Sitting on a robot's neck yaw servo, this piece carries the servo that nods the head.

Datum: the yaw output's face and axis, z up. That output has a 12 mm pilot and four M3 threads on a 20 mm circle. The nodding servo, 42 mm across and 38 mm long, lies along x at z = 50. Its back is at x = -19, with a 12 mm pilot and four M3 threads on a 34 mm circle. Both pilots are 2 mm high.

The neck turns ±70° inside a fixed collar that leaves 37 mm radius round the yaw axis.

Visitors may lean on the head. Allow for 200 N sideways, along x, at 140 mm above the nodding axis, with no lasting bend. The servos themselves peak at 11 N m. Thirty a year, indoors.

The push governs, not the servos. Its lever down to the corner of an L-shaped bracket is 140 + 50 - 9 = 181 mm, so 200 N makes 36 N m there.

I give both legs 9 mm. The upright is 30 mm wide at its root: 405 mm³, so 89 MPa. In the foot two screw holes leave 23 mm of width, and there it is about 120 MPa. 6061-T6 yields near 275 MPa, so the stronger 7075 isn't needed.

The foot is a 30 mm wide tongue, rounded about the yaw axis. The upright widens to a 42 mm round head that backs the whole servo. Its outer corners come to 35 mm from the yaw axis, inside the collar's 37. Each leg has a 12 mm pilot bore and four clearance holes for M3.

It is milled from solid. Bent sheet of this thickness would need a large inside radius, just where the servo's back must lie flat. It is then tumbled and anodised.

The part in FreeCAD (millimetres):

```python
"""Neck bracket. Origin on the yaw servo's output"""

import math
import FreeCAD as App
import Part
from FreeCAD import Vector

NECK_PITCH_Z = 1537
CLEARANCE = {2: 2.4, 3: 3.4, 4: 4.5, 5: 5.5, 6: 6.6, 8: 9}
LEAD_IN = 0.3
SERVO_D, SERVO_LENGTH, SERVO_OUT, SERVO_REAR, SERVO_PILOT = 42, 38, 20, 34, 12  # bought drive of neck and forearm
FRAME_TOP = 1444
TOP_PLATE = 5
NECK_LINK = 9


def polar(radius, angle, centre=(0, 0)):
    return (centre[0] + radius * math.cos(math.radians(angle)), centre[1] + radius * math.sin(math.radians(angle)))


def ring(diameter, count):
    """A bolt circle that is symmetric about both of its axes."""
    return [polar(diameter / 2, (k + 0.5) * 360 / count) for k in range(count)]


def plate(points, arc, direction):
    """A plate whose outline runs straight through the points and closes with an arc over its middle point."""
    edges = [Part.LineSegment(a, b).toShape() for a, b in zip(points, points[1:])]
    edges.append(Part.Arc(points[-1], arc, points[0]).toShape())
    return Part.Face(Part.Wire(edges)).extrude(direction)


def screw_holes(points, size, depth):
    return [Part.makeCylinder(CLEARANCE[size] / 2, depth, Vector(x, y, 0)) for x, y in points]


def seat(diameter, depth):
    """An H7 bore with its lead-in, from the origin along +z."""
    r = diameter / 2
    half = Part.makePolygon([
        Vector(0, 0, 0),
        Vector(r + LEAD_IN, 0, 0),
        Vector(r, 0, LEAD_IN),
        Vector(r, 0, depth),
        Vector(0, 0, depth),
        Vector(0, 0, 0),
    ])
    return Part.Face(half).revolve(Vector(0, 0, 0), Vector(0, 0, 1), 360)


def take_servo(part, origin, inward, circle, thickness):
    """Pilot seat and screw holes, from the face at origin into the part."""
    place = App.Placement(origin, App.Rotation(Vector(0, 0, 1), inward)).toMatrix()
    tools = [seat(SERVO_PILOT, thickness)] + screw_holes(ring(circle, 4), 3, thickness)
    for tool in tools:
        part = part.cut(tool.transformed(place))
    return part


rise, face = NECK_PITCH_Z - FRAME_TOP - TOP_PLATE - SERVO_LENGTH, -SERVO_LENGTH / 2

base = plate(
    [Vector(0, 15, 0), Vector(face, 15, 0), Vector(face, -15, 0), Vector(0, -15, 0)],
    Vector(15, 0, 0),
    Vector(0, 0, NECK_LINK),
)

# The upright's flanks are tangent to the round of the servo
r = SERVO_D / 2
height = rise - NECK_LINK
normal = math.degrees(math.atan2(height, -15) - math.acos(-r / math.hypot(15, height)))
y, z = polar(r, normal, (0, rise))
upright = plate(
    [
        Vector(face, -y, z),
        Vector(face, -15, NECK_LINK),
        Vector(face, -15, 0),
        Vector(face, 15, 0),
        Vector(face, 15, NECK_LINK),
        Vector(face, y, z),
    ],
    Vector(face, 0, rise + r),
    Vector(-NECK_LINK, 0, 0),
)

part = base.fuse(upright).removeSplitter()
part = take_servo(part, Vector(0, 0, 0), Vector(0, 0, 1), SERVO_OUT, NECK_LINK)
part = take_servo(part, Vector(face, 0, rise), Vector(-1, 0, 0), SERVO_REAR, NECK_LINK)

result = part
Part.show(result)
```
